In a hospital robot's stainless cabinet, each shelf lies loose on ledges along both side walls. On the door side most of the ledge is a bar that lifts out. The short piece behind the doorway stays, and that is the part wanted here.

Measure from the inside of the rear wall, forward along the door wall. The removable bar ends at 67.3, and needs a little play to be lifted in and out. The shelf's edge starts at 1.8 and runs well past the bar's end; its folded lip stands 1.8 to 3.3 off the door wall. The stub's top must be level with the bar's. A badly placed load can put a whole shelf's 327 N on it. It is wiped daily with disinfectant. Two levels per robot, 400 pieces a year.

Daily disinfectant and a stainless wall to weld to settle the material: 304. The shape is a 60 mm length sawn from 20 x 20 x 2 angle, with no holes. After the saw both ends are only deburred, all round: a hand with a cloth passes them every day, and the upright leg must lie flat for its weld.

One leg lies flat against the door wall and gives the weld its length. The other stands out at the top as the ledge. The shelf's lip comes down within 3.3 of the wall, almost straight above the upright leg, so even 327 N hardly bends the ledge. The leg's remaining width is a margin for a shelf that is pushed to one side.

The stub starts 5.8 from the rear wall and ends 1.5 short of the removable bar, which gives the bar its play. The gap is far shorter than the shelf's edge, so the shelf bridges it.

CAD program (CadQuery, mm):

```python
"""Rear stub, drawn upside down: the ledge's top is z = 0, and z points down.

The door wall's face is y = 0. x runs forward along it from the stub's middle, which lies 35.8 from the inside of the rear wall.
"""

import cadquery as cq

LINER_Y = (-206, 344)
SHELF_RAIL, SHELF_RAIL_T, SHELF_RAIL_L = 20, 2, 536
BAR_Y = (-85.5, 275.5)
BAR_PLAY = 1.5
RAIL_Y = [(sum(LINER_Y) + s * SHELF_RAIL_L) / 2 for s in (-1, 1)]
REAR_STUB_Y = (BAR_Y[1] + BAR_PLAY, RAIL_Y[1])
length = REAR_STUB_Y[1] - REAR_STUB_Y[0]

rail = (
    cq.Workplane("YZ")
    .polyline([
        (0, 0),
        (SHELF_RAIL, 0),
        (SHELF_RAIL, SHELF_RAIL_T),
        (SHELF_RAIL_T, SHELF_RAIL_T),
        (SHELF_RAIL_T, SHELF_RAIL),
        (0, SHELF_RAIL),
    ])
    .close()
    .extrude(length / 2, both=True)
)

result = rail
```
